On a small four-wheel robot, each axle's bearing housing is clamped to a 2 mm steel side wall, and this part backs the wall there, in dry dust; 400 are needed a year. Measured from the axle, the housing has a 52 mm barrel and four M6 screws, 19 mm to either side and 32.9 mm above and below, and it must slide 6.5 mm toward the robot's end and 1 mm back to tension a chain; a cross member stands 90 mm toward the robot's middle, an end wall 51 mm the other way, the floor 45 mm below and a flange 51 mm above, and two M5 screws of the body shell arrive 58 mm toward the middle, 27 mm below and 33 mm above. The chain pulls with 2,050 N at peak, 65 mm inboard of the wall.

The pull works on a lever: 2,050 N × 65 mm = 133 N m, which tries to twist the housing out of a thin wall. I back the wall with 5 mm S235 plate, laser-cut flat and welded in. At 141 mm long it reaches from cross member to end wall, so the twist goes into both. I estimate 140 MPa at peak, to be confirmed by a load test.

The housing slides, so its hole and the four screw holes are all slots with 7.5 mm of travel. The narrowest bridge between them is 5.4 mm. The plate is 92 mm high and stays 2 mm above the floor, clear of the inside of the wall's bend.

The shell's two M5 screws thread straight into the plate. Five millimetres gives them one diameter of thread, so no nuts are needed behind the wall. The threads are drilled and tapped in a jig.

The part in build123d (millimetres):

```python
"""Doubler. Backs the wall at an axle, from cross member to end wall. The origin is on the axle.
At peak torque the chain's 2050 N twist it by 133 N m, and stress it to an estimated 140 MPa."""

import math
from build123d import *

WHEELBASE = 386
TYRE_D = 254
AXLE_X = WHEELBASE / 2
AXLE_Z = TYRE_D / 2
SKIRT_Z = 80
WELD_GAP = 0.02
SIDE_BOLT_X = 135
SIDE_BOLT_Z = (100, 160)
TUB_T = 2
TUB_R = 2
TUB_TOP = 180
FLOOR_Z = SKIRT_Z + TUB_T
DOUBLER_T = 5
END_WALL_X = 246
CROSS_X = 101
HOUSING_D = 52
FLANGE_PCD = 76
FLANGE_ANGLE = 60
TAKE_UP = 6.5
LET_OUT = 1
CLEAR = {3: 3.4, 4: 4.5, 5: 5.5, 6: 6.6, 8: 9}
SIDES = (-1, 1)


def polar(radius, angle):
    return radius * math.cos(math.radians(angle)), radius * math.sin(math.radians(angle))


def square(pitch_x, pitch_y=None):
    """The four corners of a hole pattern."""
    return [(a * pitch_x / 2, b * (pitch_y or pitch_x) / 2) for a in SIDES for b in SIDES]


FLANGE_BOLTS = square(*polar(FLANGE_PCD, FLANGE_ANGLE))


def axle_slots():
    """A bearing housing's ways in wall and doubler, about the axle; +x leads toward the robot's end."""
    with BuildSketch() as slots:
        with Locations(((TAKE_UP - LET_OUT) / 2, 0)):
            SlotCenterToCenter(TAKE_UP + LET_OUT, HOUSING_D + 0.3)
            with Locations(*FLANGE_BOLTS):
                SlotCenterToCenter(TAKE_UP + LET_OUT, CLEAR[6])
    return slots.sketch


DOUBLER_TAPS = [(SIDE_BOLT_X - AXLE_X, z - AXLE_Z) for z in SIDE_BOLT_Z]


def doubler_blank():
    near, far = CROSS_X + TUB_T + WELD_GAP, END_WALL_X - TUB_T - WELD_GAP
    with BuildPart() as doubler:
        with BuildSketch() as outline:
            with Locations((near - AXLE_X, FLOOR_Z + TUB_R - AXLE_Z)):
                Rectangle(far - near, TUB_TOP - TUB_T - FLOOR_Z - 2 * TUB_R, align=Align.MIN)
            fillet(outline.vertices(), 3)
            add(axle_slots(), mode=Mode.SUBTRACT)
        extrude(amount=DOUBLER_T)
    return doubler.part


with BuildPart() as doubler:
    add(doubler_blank())
    with Locations(*DOUBLER_TAPS):  # M5
        Hole(5 / 2)

result = doubler.part
```
